We need the block that catches a swinging stop lever on a robot's base, 400 a year. Datum: the lever's pivot axis and the deck's top face; x points away from the robot's vertical axis, which lies at x = -172.

The lever is 22 mm thick, with its underside 17 mm above the deck. Its hub has a radius of 16, its tip a radius of 10, 100 mm out. It must swing 34.5° to each side of x and stop there. Its pivot is a 16 mm shoulder screw that threads into the deck. The deck has M8 threads at (0, ±42) and (32, ±16), and two 12 mm pins, one round and one diamond, 13 mm proud, at (24, ±51).

In an overrun the lever's flank is pushed with 30 kN, 65 mm from the pivot, from either side. The block must stay elastic. A fixed neck of 142 mm radius stands round the vertical axis, and a pin sweeps everything beyond 223 mm.

The lever needs two firm walls and a floor, so I mill one fan-shaped pocket, 20 mm deep, into a 37 mm block of S235. The walls stop the lever at ±34.5° and back it along its flank; as the lever tapers, they run at ±31° to x. They end 60 mm from the pivot, just short of the push. If only the last 30 mm bear, they take 30 × 65/45 ≈ 43 kN, or 43,000 / (20 × 30) ≈ 72 MPa, so mild steel is enough.

The lever sweeps over two of the four screws. All four counterbores go 28.5 mm down and leave 8.5 mm of metal to clamp. An M8 head then ends 16.5 mm above the deck, 0.5 below the pocket's floor. That grip is also about one screw diameter, which gives the screws some stretch.

Blind 12 mm holes, 14 deep, take the pins; the round one carries most of the side load. A reamed 16 mm hole through the floor supports the pivot close to the deck. The outline, 67 × 128 mm, stays 8 mm off the neck, and its outer corners are cut back inside the pin's path.

CAD program (build123d, mm):

```python
"""Stop block. The origin lies on the robot's vertical axis, 205 under the deck's top face; the lever's pivot stands at x = 172."""

import math
from collections import namedtuple
from build123d import *

CLEAR = {3: 3.4, 4: 4.5, 5: 5.5, 6: 6.6, 8: 9, 10: 11, 12: 13.5, 16: 17.5}
COUNTERBORE = {3: 6.5, 4: 8, 5: 10, 6: 11, 8: 15, 10: 18, 12: 20}
ORIGIN = Vector(0, 0, 0)
BACK, FAR, UP = Vector(1, 0, 0), Vector(0, 1, 0), Vector(0, 0, 1)
DOWN = -UP


class View(namedtuple("View", "origin u v n")):
    """A drawing plane: outlines are given along u and v, levels along n."""

    def at(self, u, v, level=0):
        return self.origin + self.u * u + self.v * v + self.n * level

    def spots(self, points, level):
        return [self.at(u, v, level) for u, v in points]


PLAN = View(ORIGIN, BACK, FAR, UP)


def aimed(at, way, toward, turn=0):
    """Stands a piece on a point, with its z along way and its x toward a direction."""
    return Plane(Vector(at), x_dir=toward, z_dir=way).location * Rot(0, 0, turn)


def place(at, way, turn=0):
    """Stands a round piece on a point, with its z along way."""
    return aimed(at, way, FAR if abs(way.X) > 0.1 else BACK, turn)


def polar(radius, angle, centre=(0, 0)):
    return centre[0] + radius * math.cos(math.radians(angle)), centre[1] + radius * math.sin(math.radians(angle))


def corners(points, inset=0):
    """An outline from its corners (u, v, radius), anticlockwise. Outlines are lists of circles (u, v, r) that a string runs round; r < 0 is a hollow."""
    circles = []
    for k, (u, v, r) in enumerate(points):
        here = Vector(u, v)
        come, go = (here - Vector(*points[k - 1][:2])).normalized(), (Vector(*points[(k + 1) % len(points)][:2]) - here).normalized()
        sign = 1 if come.cross(go).Z > 0 else -1
        mitre = (UP.cross(come) + UP.cross(go)) / (1 + come.dot(go))
        radius = sign * max(r - sign * inset, min(r, 11))
        centre = here + mitre * (inset + radius)
        circles.append((centre.X, centre.Y, radius))
    return circles


def shrunk(circles, by):
    return [(u, v, r - by) for u, v, r in circles]


def string(circles):
    """The arcs (start, middle, end) of an outline; straight lines join them."""
    headings = []
    for (u0, v0, r0), (u1, v1, r1) in zip(circles, circles[1:] + circles[:1]):
        headings.append(math.degrees(math.atan2(v1 - v0, u1 - u0) + math.asin((r0 - r1) / math.hypot(u1 - u0, v1 - v0))))
    arcs = []
    for k, (u, v, r) in enumerate(circles):
        sweep = (headings[k] - headings[k - 1]) % 360 - 360 * (r < 0)
        arcs.append([polar(r, headings[k - 1] - 90 + sweep * part, (u, v)) for part in (0, 0.5, 1)])
    return arcs


def wire(view, circles, level):
    if len(circles) == 1:
        u, v, r = circles[0]
        return Wire.make_circle(r, Plane(view.at(u, v, level), x_dir=view.u, z_dir=view.n))
    arcs, edges = [view.spots(arc, level) for arc in string(circles)], []
    for arc, following in zip(arcs, arcs[1:] + arcs[:1]):
        edges += [Edge.make_three_point_arc(*arc), Edge.make_line(arc[2], following[0])]
    return Wire(edges)


def prism(view, circles, start, end, draft=0):
    """The outline drawn out from one level to another; with draft it narrows on the way."""
    if not draft:
        return Solid.extrude(Face(wire(view, circles, start)), view.n * (end - start))
    return Solid.make_loft([wire(view, circles, start), wire(view, shrunk(circles, abs(end - start) * math.tan(math.radians(draft))), end)], ruled=True)


def chamfered(profile):
    """Points (radius, z) of a turned section given as (diameter, z) or (diameter, z, chamfer)."""
    points, out = [Vector(p[0] / 2, p[1]) for p in profile], []
    for k, p in enumerate(profile):
        neighbours = (points[k - 1], points[(k + 1) % len(points)])
        out += [points[k] + (q - points[k]).normalized() * p[2] for q in neighbours] if len(p) > 2 else [points[k]]
    return [(p.X, p.Y) for p in out]


def section(profile):
    return Face(Wire.make_polygon([(r, 0, z) for r, z in chamfered(profile)]))


def turned(profile, at=ORIGIN, way=UP):
    return Solid.revolve(section(profile), 360, Axis.Z).moved(place(at, way))


class Flat(namedtuple("Flat", "view outline floor top islands open", defaults=((), True))):
    """A face milled from top down to floor inside an outline. It is a pocket if not open."""

    @property
    def way(self):
        return self.view.n * math.copysign(1, self.top - self.floor)

    def solids(self):
        face = Face(wire(self.view, self.outline, self.floor), [wire(self.view, island, self.floor) for island in self.islands])
        return [Solid.extrude(face, self.view.n * (self.top - self.floor))]


def pocket(view, outline, floor, top):
    return Flat(view, outline, floor, top, (), False)


class Holes(namedtuple("Holes", "way spots d depth kind head through above pitch", defaults=("drill", None, False, 0, 0))):
    """Drilled, tapped or reamed holes from a face that looks along way; head is a counterbore (diameter, depth), and above how far the metal may rise over the spot."""

    @property
    def drilled(self):
        return self.depth if self.through or self.kind != "tap" else self.depth + 2.5 * self.pitch

    def solids(self):
        profile = [(self.head[0], self.above), (self.head[0], -self.head[1]), (self.d, -self.head[1])] if self.head else [(self.d, self.above)]
        profile.append((self.d, -self.depth))
        if self.drilled > self.depth:
            profile += [(self.d - self.pitch, -self.depth), (self.d - self.pitch, -self.drilled)]
        tool = turned([(0, self.above), *profile, (0, -self.drilled)])
        return [tool.moved(place(spot, self.way)) for spot in self.spots]

    def threads(self):
        return [{"male": False, "d": self.d, "pitch": self.pitch, "from": spot, "to": spot - self.way * self.depth} for spot in self.spots]

    def seats(self):
        """Where the screws' heads bear."""
        return [spot - self.way * (self.head[1] if self.head else 0) for spot in self.spots]


def clearance(way, spots, size, depth, sunk=0, above=0):
    return Holes(way, spots, CLEAR[size], depth, "drill", (COUNTERBORE[size], sunk) if sunk else None, True, above)


def reamed(way, spots, d, depth, through=False):
    return Holes(way, spots, d, depth, "ream", None, through)


def machine(features):
    """Cuts the features from the part that is being built."""
    for feature in features:
        add(feature.solids(), mode=Mode.SUBTRACT)


DECK_TOP = 205
OVERRUN = 2
STOP_SLEEVE_D = 44
STOP_1_R = 245
SWING_AT, SWING_LEVEL, SWING_T, SWING_L, SWING_HUB_R, SWING_TIP_R, SWING_PIVOT = (172, 0), 222, 22, 100, 16, 10, 16
STOP_BLOCK = [(150, -52, 8), (186, -64, 8), (209, -64, 4), (217, -30, 60), (217, 30, 60), (209, 64, 4), (186, 64, 8), (150, 52, 8)]
STOP_SCREWS, STOP_DOWELS = [(x, side * y) for x, y in ((172, 42), (204, 16)) for side in (-1, 1)], [(196, -51), (196, 51)]
STOP_SCREW, STOP_GRIP = 8, 8.5  # the block's screws clamp this much of it, with their heads under the lever; a blow pulls them with 5 kN at most
STOP_1_HIT = Vector(*polar(STOP_1_R, OVERRUN)) - Vector(*SWING_AT)
SWING = round(math.degrees(math.atan2(STOP_1_HIT.Y, STOP_1_HIT.X) + math.asin((STOP_SLEEVE_D / 2 + SWING_HUB_R) / STOP_1_HIT.length) - math.asin((SWING_HUB_R - SWING_TIP_R) / SWING_L)), 1)
STOP_FLOOR = SWING_LEVEL
STOP_TOP = SWING_LEVEL + SWING_T - 2
STOP_BLOCK_HOLES = clearance(UP, PLAN.spots(STOP_SCREWS, STOP_TOP), STOP_SCREW, STOP_TOP - DECK_TOP, STOP_TOP - DECK_TOP - STOP_GRIP)
STOP_BLOCK_CUTS = [STOP_BLOCK_HOLES, pocket(PLAN, [(*SWING_AT, SWING_HUB_R + 0.2), *[(*polar(SWING_L, side * SWING, SWING_AT), SWING_TIP_R) for side in (-1, 1)]], STOP_FLOOR, STOP_TOP),
                   reamed(UP, [PLAN.at(*SWING_AT, STOP_FLOOR)], SWING_PIVOT, STOP_FLOOR - DECK_TOP, True), reamed(DOWN, PLAN.spots(STOP_DOWELS, DECK_TOP), 12, 14)]
view = PLAN
outline = corners(STOP_BLOCK)
low = DECK_TOP
high = STOP_TOP
cuts = STOP_BLOCK_CUTS

with BuildPart() as plate:
    add(prism(view, outline, low, high))
    machine(cuts)

result = plate.part
```
